An outrunner motor on a drone needs a fixed base that holds its stator and bearings in line. Heights are in mm above the mount's flat deck; angles are from the outward direction of the arm.

- Mount: four M6 screws from below on radius 51.5, at 60°, 120°, 240° and 300°.
- Stator: bore 100, from 26 to 48.
- Two 20 x 42 x 12 bearings, starting at 0 and 42. The lower is fixed, and the mount's deck holds its outer ring from below, round a 36 mm well; the upper floats on a wave washer 2 high.
- Magnet ring: 155 inside, from 18 up.
- Three 7 mm phase leads rise through a rubber grommet with 1.5 mm walls at radius 65, at 90° or 270° depending on the motor's side.
- Foam guard: M4 screws in metal sleeves 7.8 across, at height 5, 25 toward the arm, 67 to each side.
- 690 N of thrust either way, and 55 N m.
- Cooling air must reach the stator's inside. Rain and dust.
- 800 a year.

The stator and both bearings must share one axis, or the air gap runs out. So the base is turned from 6061, and both bearing seats are cut with the stator's seat as datum. The lower seat is 41.98 for a press fit. The upper is 42.02, so its bearing can slide on the washer.

Air needs a way through, so the bearing tower hangs on six spokes, each 4 wide and 28 deep. Thrust shears them with only 690 N / 672 mm², about 1 MPa.

The flange is 150 across and 10 thick. It stays under the magnet ring, and the collar above it gives the M6 threads their depth. Lead slots on both sides let one part serve either side of the drone. Four longer slots remove weight. Two notches in the rim give the guard's screws a flat seat.

The windows, slots and notches are milled after turning.

CAD program (build123d, mm):

```python
"""Motor base. z = 0 lies 36 below the mount's deck, and +x points outward along the arm."""

import math
from collections import namedtuple
from build123d import *

SIDES = (-1, 1)
PZ = (0, 0, 1)
PITCH = {3: 0.5, 4: 0.7, 5: 0.8, 6: 1, 8: 1.25}
CORE = {3: 2.5, 4: 3.3, 5: 4.2, 6: 5, 8: 6.8}
Bore = namedtuple("Bore", "at along d depth kind", defaults=("plain",))  # kind: plain, coned (plain and blind), pointed (reamed and blind), reamed, tapped or blind (tapped)


def polar(radius, angle):
    return radius * math.cos(math.radians(angle)), radius * math.sin(math.radians(angle))


MOUNT_TOP = 36
BASE_R, BASE_TOP, COLLAR_R, COLLAR_TOP, TOWER_R, SPOKES, SPOKE_Z = 75, 46, 57, 52, 25, 6, 56
BASE_SCREWS = [polar(51.5, a) for a in (60, 120, 240, 300)]
STATOR_BORE_R = 50
STATOR_Z = (62, 84)
BEARING_R = 21
BEARING_W = 12
BEARING_Z = (MOUNT_TOP, 78)
WAVE_H = 2
SEAT_R = BEARING_R - 0.01
FLOAT_R = BEARING_R + 0.01
GUARD_SCREW_X = -25
GUARD_SCREW_Z = 41
GUARD_SCREW_Y = 67


def drill(bores):
    """Cuts the bores from the part that is being built; a blind thread runs on as its core hole."""
    tools = []
    for b in bores:
        plane = Plane(b.at, z_dir=b.along)
        tools.append(Solid.make_cylinder(b.d / 2, b.depth + 1, plane.offset(-1)))
        if b.kind == "blind":
            r, end = CORE[b.d] / 2, b.depth + 2 * PITCH[b.d]
            tools += [Solid.make_cylinder(r, end, plane), Solid.make_cone(r, 0, 0.6 * r, plane.offset(end))]
        if b.kind in ("coned", "pointed"):
            tools.append(Solid.make_cone(b.d / 2, 0, 0.3 * b.d, plane.offset(b.depth)))
    add(tools, mode=Mode.SUBTRACT)


def outline(points, plane=Plane.XY):
    with BuildSketch(plane) as sketch:
        Polygon(*points, align=None)
    return sketch.sketch


def turned(points):
    """A solid of revolution about z, from (radius, z) points."""
    with BuildPart() as part:
        revolve(outline(points, Plane.XZ), Axis.Z)
    return part.part


def sector(r0, r1, angle, rib, corner):
    """A window between two spokes of that width, centred on +x."""
    with BuildSketch() as window:
        Circle(r1)
        Circle(r0, mode=Mode.SUBTRACT)
        tip, (x, y) = rib / 2 / math.sin(math.radians(angle / 2)), polar(2 * r1, angle / 2)
        Polygon((tip, 0), (tip + x, -y), (tip + x, y), align=None, mode=Mode.INTERSECT)
        fillet(window.vertices(), corner)
    return window.sketch


TOWER_TOP, SHOULDER_R = BEARING_Z[1] + BEARING_W, BEARING_R - 3
BASE_OUTSIDE = [(TOWER_R, TOWER_TOP), (TOWER_R, STATOR_Z[1]), (STATOR_BORE_R - 1, STATOR_Z[1]), (STATOR_BORE_R - 0.03, STATOR_Z[1] - 1), (STATOR_BORE_R - 0.03, STATOR_Z[0]),
                (STATOR_BORE_R + 2, STATOR_Z[0]), (STATOR_BORE_R + 2, COLLAR_TOP), (COLLAR_R, COLLAR_TOP), (COLLAR_R, BASE_TOP), (BASE_R, BASE_TOP), (BASE_R, MOUNT_TOP)]
BASE_LOWER_SEAT = [(BEARING_R + 0.5, MOUNT_TOP), (SEAT_R, MOUNT_TOP + 0.5), (SEAT_R, BEARING_Z[0] + BEARING_W), (SHOULDER_R, BEARING_Z[0] + BEARING_W)]
BASE_UPPER_SEAT = [(SHOULDER_R, BEARING_Z[1] - WAVE_H), (FLOAT_R, BEARING_Z[1] - WAVE_H), (FLOAT_R, TOWER_TOP - 0.5), (BEARING_R + 0.5, TOWER_TOP)]
BASE_HOLES = [Bore((x, y, MOUNT_TOP), PZ, 6, 12, "blind") for x, y in BASE_SCREWS]
GUARD_SCREW_HOLES = [Bore((GUARD_SCREW_X, s * GUARD_SCREW_Y, GUARD_SCREW_Z), (0, -s, 0), 4, 11, "blind") for s in SIDES]
LEAD_R = 65
LEAD_SPAN = 14
SLOT_W = 13


def flange_slot(span, width):
    with BuildSketch() as slot:
        SlotArc(Edge.make_three_point_arc(*[polar(LEAD_R, k * span / 2) for k in (-1, 0, 1)]), width)
    return slot.sketch


def sleeve_flats():
    """Notches in the flange's rim, on whose floors the guard's sleeves stand."""
    with BuildSketch() as flats:
        with Locations(*[(GUARD_SCREW_X - 4.5, s * (GUARD_SCREW_Y + 9)) for s in SIDES]):
            RectangleRounded(26, 18, 4.2)
    return flats.sketch


def spoke_relief():
    with BuildSketch() as relief:
        Circle(STATOR_BORE_R - 3)
        Circle(TOWER_R + 0.2, mode=Mode.SUBTRACT)
    return relief.sketch


with BuildPart() as base:
    add(turned(BASE_OUTSIDE + BASE_LOWER_SEAT + BASE_UPPER_SEAT))
    with BuildSketch():
        with PolarLocations(0, SPOKES, 180 / SPOKES):
            add(sector(TOWER_R + 0.2, STATOR_BORE_R - 3, 360 / SPOKES, 4, 6.5))
        for angle, span in ((30, 42), (90, LEAD_SPAN), (150, 42)):
            with PolarLocations(0, 2, angle):
                add(flange_slot(span, SLOT_W))
        add(sleeve_flats())
    extrude(amount=TOWER_TOP, mode=Mode.SUBTRACT)
    extrude(spoke_relief(), SPOKE_Z, mode=Mode.SUBTRACT)
    drill(BASE_HOLES + GUARD_SCREW_HOLES)

result = base.part
```
